Hair creeps up the spindle of a robot vacuum's side brush and into its bearing. Put something in the gap that keeps it out without braking the brush, which has only 0.03 N m to sweep with.

The spindle is 5.9 mm across and turns at 150 rpm. Above the gap is the bearing's nose, 10 mm across, in a 10.2 mm hole of the chassis; the two are flush. Below it is the brush hub, whose top is flat out to 9.4 mm diameter and then grooved out to 15. The gap is 1 mm high and lies in a round recess of 21.4 mm. It is dry but dusty, and the part is reached whenever the brush is taken off. Yearly need: 100,000.

A rubber lip would seal better, but its drag would come out of 0.03 N m. Felt touches lightly, catches hair and fine dust in its fibres, and needs no exact fit.

The washer is 1 mm thick, the height of the gap, so it fills it without being squeezed hard. Its bore is 6.1 mm, 0.2 over the spindle. At 14 mm outside it covers the bearing's nose and also the ring-shaped joint round it, where hair could otherwise get in, and it stays well clear of the recess's wall.

It is cut from sheet on a steel-rule die. It needs no fastening, since the hub holds it up, and it comes away with the brush when it is clogged.

The part in build123d (millimetres):

```python
"""Felt washer."""

import math
from build123d import *

DRAFT = 0.6
SEAM_Z = 22
SPINDLE_D = 6
FELT = (SPINDLE_D + 0.1, 14, 1)


def slope(height, draft=DRAFT):
    return abs(height) * math.tan(math.radians(draft))


def drafted(sketch, z0, z1, draft=DRAFT, mode=Mode.ADD, at=(Location(),), twin=False):
    """Extrudes a sketch from z0 to z1, narrowing on its way. twin: once more on the other side of y = 0."""
    way = Vector(0, 0, abs(z1 - z0))
    faces = [face if face.normal_at().Z > 0 else -face for face in sketch.faces()]
    solids = [Solid.extrude_taper(face, way, draft) if draft else Solid.extrude(face, way) for face in faces]
    solids = [(solid if z1 > z0 else solid.mirror(Plane.XY)).moved(place * Pos(0, 0, z0)) for solid in solids for place in at]
    add(solids + [solid.mirror(Plane.XZ) for solid in solids if twin], mode=mode)


def block(x0, x1, y0, y1, z0, z1, r=0, draft=DRAFT, **how):
    """A pad or pocket that has these sizes at z1 and widens toward z0."""
    grow = slope(z1 - z0, draft)
    with BuildSketch() as outline:
        with Locations(((x0 + x1) / 2, (y0 + y1) / 2)):
            Rectangle(abs(x1 - x0) + 2 * grow, abs(y1 - y0) + 2 * grow)
        if r:
            fillet(outline.vertices(), r + grow)
    drafted(outline.sketch, z0, z1, draft, **how)


def turned(points, x=0, mode=Mode.ADD, between=None, fillets=(), draft=0):
    """Revolves (radius, z) points about the upright through x. between: only what lies between these two x, whose cuts open upward by draft."""
    with BuildPart() as body:
        with BuildSketch(Plane.XZ) as section:
            Polygon(*points, align=None)
            for corner, radius in fillets:
                fillet(section.vertices().sort_by_distance((*points[corner], 0))[0], radius)
        revolve(axis=Axis.Z)
        if between:
            lean = slope(SEAM_Z, draft)
            block(between[0] - x + lean, between[1] - x - lean, -200, 200, 100, 0, draft=draft, mode=Mode.INTERSECT)
    add(body.part.moved(Pos(x, 0, 0)), mode=mode)


def band(r0, r1, z0, z1, x=0, **how):
    turned([(r0, z0), (r1, z0), (r1, z1), (r0, z1)], x, **how)


def washer(bore, outside, thickness):
    with BuildPart() as ring:
        band(bore / 2, outside / 2, 0, thickness)
    return ring.part


result = washer(*FELT)
```
